A slit acetal plate has to drag on a fixed 10 mm post. It doesn't grip by itself, so a clip round its neck squeezes it.

Requirements:
- Neck: 14.7 mm diameter, with a round-bottomed groove for 1.3 mm wire, 14 mm at its floor. The slit through the neck is 1 mm wide on one side and 1.5 mm on the other.
- Squeeze: about 27 N across the slit, kept up as the plastic shrinks, grows and wears, from -20 to 80 °C.
- Room: the neck turns in a 22 mm well, which the clip must not touch.
- Fitting: snapped on by hand, without scoring the plastic, and staying on when the engine shakes.
- Quantity: 200,000 a year.

A squeeze that lasts while the plastic moves needs a soft spring with some travel, which an open ring of spring wire gives. A wire former makes it in one pass from 1.3 mm wire, the size of the groove.

The ring wraps 250° of the neck, with its mouth over the slit, so that it presses on both halves. It is bent tighter than the 14 mm seat, and the difference makes the squeeze. A clip bent to the seat's own 14 mm would not squeeze at all, so the program draws the clip free, as the former bends it: the same length of wire in a ring 12.7 mm inside, which wraps 273°. Seated, the mouth narrows to 10.3 mm, much less than the neck, so the clip cannot shake off.

Both ends turn outwards through 55° on a 2.6 mm radius. They ride over the end of the neck as round curves, and no cut end scrapes the acetal. The clip must go on that way, its back first into the groove, with the slit pinched together. Pushed on from the side, its mouth would have to open from 6.7 mm, past the seated 10.3 mm, to the groove's 14 mm. The stretch beyond the seat alone which adds about 2200 MPa to the 1500 MPa in the seated wire. Spring wire of this size breaks at about 2100 MPa, so the clip would stay bent open and lose its squeeze. Seated, the ends reach 9.3 mm from the axis, inside the well's 11 mm.

The part in OpenSCAD (millimetres):

```openscad
// Friction clip, drawn free, as the wire former bends it. The neck opens the ring to its seat.

$fn = 96;

CLIP_SEAT_D = 14;  // inside the ring, on the neck
CLIP_FREE_D = 12.7;  // and off it
CLIP_WIRE = 1.3;
CLIP_WRAP = 250;  // on the neck
CLIP_LEAD_R = 2.6;
CLIP_LEAD = 55;
CLIP_R = (CLIP_FREE_D + CLIP_WIRE) / 2;
FREE_WRAP = CLIP_WRAP * (CLIP_SEAT_D + CLIP_WIRE) / (CLIP_FREE_D + CLIP_WIRE);  // the same length of wire

lap = 0.2;  // degrees that each lead runs into the ring

function polar(r, angle) = [r * cos(angle), r * sin(angle), 0];

ring_start = 180 - FREE_WRAP / 2;
lead_centre = polar(CLIP_R + CLIP_LEAD_R, ring_start);

// Wire bent to radius r, counterclockwise from the angle start
module bend(r, start, angle) {
    rotate([0, 0, start])
        rotate_extrude(angle = angle)
            translate([r, 0])
                circle(d = CLIP_WIRE);
}

// The upper lead curls outward from the end of the ring; the lower one mirrors it
module lead() {
    translate(lead_centre)
        bend(CLIP_LEAD_R, ring_start + 180 - lap, CLIP_LEAD + lap);
}

module clip() {
    union() {
        bend(CLIP_R, ring_start, FREE_WRAP);
        lead();
        mirror([0, 1, 0]) lead();
    }
}

clip();
```
